- Closes an upright slot in the side of an indoor robot's plastic skirt and gives it a finished edge.
- The slot: 18 x 76 mm with round ends, in a 3 mm ABS wall that leans 3° from vertical. It is cut level, not square to the wall, and its routed edge must not show.
- Datum: the wall's outer face at the slot's centre.
- Room: at most 3 mm proud, because the robot passes close to door frames. Behind the wall 7 mm are free.
- It meets wet cloths and light knocks, and never needs to come off.
- 2,400 a year, all alike.

At 2,400 a year a small single-cavity mould is worth having, and ABS bonds well to the ABS wall. The insert is an oval cap with a rim behind it.

The cap measures 28 x 86 mm, so it laps the slot by 5 mm all round. That hides the routed edge and gives the adhesive a band to hold. It stands only 1.5 mm proud, with a 0.6 mm chamfer so that nothing catches on it.

The rim is 17 x 75 mm, which leaves 0.5 mm on each side. The slot's level cut shifts it by 3 x tan 3° = 0.16 mm through the wall, so the rim still enters freely. It is 4 mm deep, 0.9 mm thick at the root, and drafted 1° on both faces, which leaves 0.76 mm at its end. Hollow like this, it leaves no thick mass behind the cap. About 60% of the cap's thickness is the limit against sink marks, and 0.6 x 1.5 = 0.9 mm keeps to it. A root of 1.2 mm would be 80%, and the rim's outline would be likely to show on the cap's face. The hollow is 15.2 x 73.2 mm at the root.

The model, in CadQuery:

```python
"""An oval cap whose rim goes into the skirt's slot."""

import cadquery as cq

FORM_WALL = 3
OVAL_W = 28
OVAL_H = 86
OVAL_LAP = 5
MOULD_DRAFT = 1
RIM_WALL = 0.9  # at the root; 60% of the cap's thickness, so that no sink mark shows

rim_w, rim_h = OVAL_W - 2 * OVAL_LAP - 1, OVAL_H - 2 * OVAL_LAP - 1
cap = (
    cq.Workplane("XY")
    .slot2D(OVAL_H, OVAL_W, 90)
    .extrude(1.5, taper=3)
    .faces(">Z")
    .edges()
    .chamfer(0.6)
)
rim = (
    cq.Workplane("XY")
    .slot2D(rim_h, rim_w, 90)
    .extrude(-FORM_WALL - 1, taper=MOULD_DRAFT)
)
hollow = (
    cq.Workplane("XY")
    .slot2D(rim_h - 2 * RIM_WALL, rim_w - 2 * RIM_WALL, 90)
    .extrude(-FORM_WALL - 1, taper=-MOULD_DRAFT)
)

result = cap.union(rim.cut(hollow))
```
